- Links a lawn roller's axle to its handle, one each side. One piece should serve both sides.
- Datum: the axle's centre, on the arm's line, 277 mm from the drum's middle. Distances run toward the grip, then inward.
- Stub axle: an 8 mm spigot gripping 4 mm of metal, with a flush 90 degree head, 11.5 mm across, outside. Its collar bears on the drum side.
- Drum: 340 mm across; its end face is 27 mm inward. A plug 75 mm from the axle stands 11 mm out from that face.
- Scraper: lies on top; one M6 bolt, square to the frame, at 188 mm.
- Handle: cradles a 20.6 mm round over 80 mm, leaning inward by 15 degrees. M6 bolts in the frame's plane at (449.5, 64.7) and (488.1, 75.1).
- Load: 335 N fore and aft, 13 mm inward, with 120 N outward.
- Outdoors; 30,000 a year.

The handle's cradle fixes a 20.6 mm round, so this is S235 tube with a 2 mm wall, powder coated. It runs straight past the drum and bends inward by 15 degrees at 208 mm, beyond the drum's edge. The bend's 40 mm radius leaves the scraper's hole 11 mm clear of it.

The axle end is pressed shut to two walls, 4 mm thick and 31 mm wide, which gives the spigot solid metal to grip. With the 11.5 mm countersink taken out of the width, the fore-and-aft load gives 335 x 13 / (19.8 x 4² / 6) = 82 MPa, against a yield of 235 MPa. Where the plug passes, the tube is round again and clears it by 5.7 mm with the drum centred.

The bolt holes are 6.6 mm and go through both walls, so the same piece turned over fits the other side. A 4 mm drain faces the drum 22 mm from the axle, at the foot of the bore when the handle is up.

CAD program (FreeCAD, mm):

```python
"""Arm. The left arm, with the axle at its origin; turned over, it is the right arm."""

import FreeCAD as App
import Part
from FreeCAD import Vector
from math import cos, pi, radians, sin, tan

TUBE_D = 20.637
TUBE_WALL = 2
BEND_R = 40
SLIT = 0.1
RUN_OUT = 1.2 * TUBE_D  # from a pressed end back to round
DRAIN_D = 4
ARM_FLAT_T = 2 * TUBE_WALL
ARM_TIP = 16  # beyond the axle
ARM_FLAT = 30
ARM_KNEE = 208  # from the axle to the bend
ARM_LEG = 310  # from the bend to the open end
ARM_CHAMFER = 0.5
ARM_DRAIN_AT = 22  # from the axle, at the foot of the bore and facing the drum
SPLAY = 15
LAP = 80
LAP_BOLTS = (20, 60)  # from the handle's ends
SCRAPER_AT = 188  # from the axle to its bolts
SPIGOT_D = 8
RIVET_HEAD_D = 11.5  # fills a 90 degree countersink
BOLT_HOLE = 6.6


def rivet():
    """The stub's spigot as set, and so the arm's countersunk hole: from z = 0 down through the flat."""
    head = (RIVET_HEAD_D - SPIGOT_D) / 2
    shank = Part.makeCylinder(SPIGOT_D / 2, ARM_FLAT_T - head, Vector(0, 0, head - ARM_FLAT_T))
    cone = Part.makeCone(RIVET_HEAD_D / 2, SPIGOT_D / 2, head, Vector(0, 0, -ARM_FLAT_T))
    return shank.fuse(cone)


def pressed(z, width, thickness):
    """The outline of a pressed tube at height z, long in Y, starting on +X as a circle does."""
    x, y = thickness / 2, (width - thickness) / 2
    start = Vector(x, 0, z)
    a, b = Vector(x, y, z), Vector(-x, y, z)
    c, d = Vector(-x, -y, z), Vector(x, -y, z)
    return Part.Wire([
        Part.LineSegment(start, a).toShape(),
        Part.Arc(a, Vector(0, width / 2, z), b).toShape(),
        Part.LineSegment(b, c).toShape(),
        Part.Arc(c, Vector(0, -width / 2, z), d).toShape(),
        Part.LineSegment(d, start).toShape(),
    ])


def flat_end():
    """A tube's end pressed shut across X, from z = 0 up to where it is round again."""
    width = pi * (TUBE_D - TUBE_WALL) / 2 + TUBE_WALL
    # the outside, then the bore, which closes to a slit
    outside, bore = [
        Part.makeLoft([
            pressed(ARM_FLAT, width - 2 * inset, max(ARM_FLAT_T - 2 * inset, SLIT)),
            Part.Wire(Part.makeCircle(TUBE_D / 2 - inset, Vector(0, 0, ARM_FLAT + RUN_OUT))),
        ], True)
        for inset in (0, TUBE_WALL)
    ]
    flat = Part.Face(pressed(0, width, ARM_FLAT_T)).extrude(Vector(0, 0, ARM_FLAT))
    return flat.fuse(outside).cut(bore)


def bent_tube():
    """Frame tube along a path with rounded corners."""
    start = Vector(0, ARM_TIP - ARM_FLAT - RUN_OUT, 0)
    across, down = sin(radians(SPLAY)), cos(radians(SPLAY))
    tangent = BEND_R * tan(radians(SPLAY) / 2)
    bend_start = Vector(0, tangent - ARM_KNEE, 0)
    bend_middle = bend_start + Vector(
        BEND_R * (1 - cos(radians(SPLAY) / 2)), -BEND_R * sin(radians(SPLAY) / 2), 0
    )
    bend_end = Vector(tangent * across, -ARM_KNEE - tangent * down, 0)
    end = Vector(ARM_LEG * across, -ARM_KNEE - ARM_LEG * down, 0)
    path = Part.Wire([
        Part.LineSegment(start, bend_start).toShape(),
        Part.Arc(bend_start, bend_middle, bend_end).toShape(),
        Part.LineSegment(bend_end, end).toShape(),
    ])
    outside, bore = [
        path.makePipeShell([Part.Wire(Part.makeCircle(radius, start, Vector(0, -1, 0)))], True, False)
        for radius in (TUBE_D / 2, TUBE_D / 2 - TUBE_WALL)
    ]
    return outside.cut(bore)


drain = Part.makeCylinder(DRAIN_D / 2, TUBE_D, Vector(0, -ARM_DRAIN_AT, 0), Vector(1, 0, 0))
scraper_hole = Part.makeCylinder(BOLT_HOLE / 2, 2 * TUBE_D, Vector(0, -SCRAPER_AT, -TUBE_D))
lap_holes = [
    Part.makeCylinder(
        BOLT_HOLE / 2, 2 * TUBE_D, Vector(-TUBE_D, LAP - ARM_LEG - at, 0), Vector(1, 0, 0)
    )
    .rotated(Vector(0, 0, 0), Vector(0, 0, 1), SPLAY)
    .translated(Vector(0, -ARM_KNEE, 0))
    for at in LAP_BOLTS
]

arm = bent_tube()
open_end = min(arm.Faces, key=lambda face: face.CenterOfMass.y)
rim = max(open_end.Edges, key=lambda edge: edge.Length)
arm = arm.makeChamfer(ARM_CHAMFER, [rim])
arm = arm.fuse(
    flat_end().rotated(Vector(0, 0, 0), Vector(1, 0, 0), 90).translated(Vector(0, ARM_TIP, 0))
)
arm = arm.cut(
    rivet().rotated(Vector(0, 0, 0), Vector(0, 1, 0), 90).translated(Vector(ARM_FLAT_T / 2, 0, 0))
)
arm = arm.cut([drain, scraper_hole] + lap_holes).removeSplitter()

result = arm
Part.show(result)
```
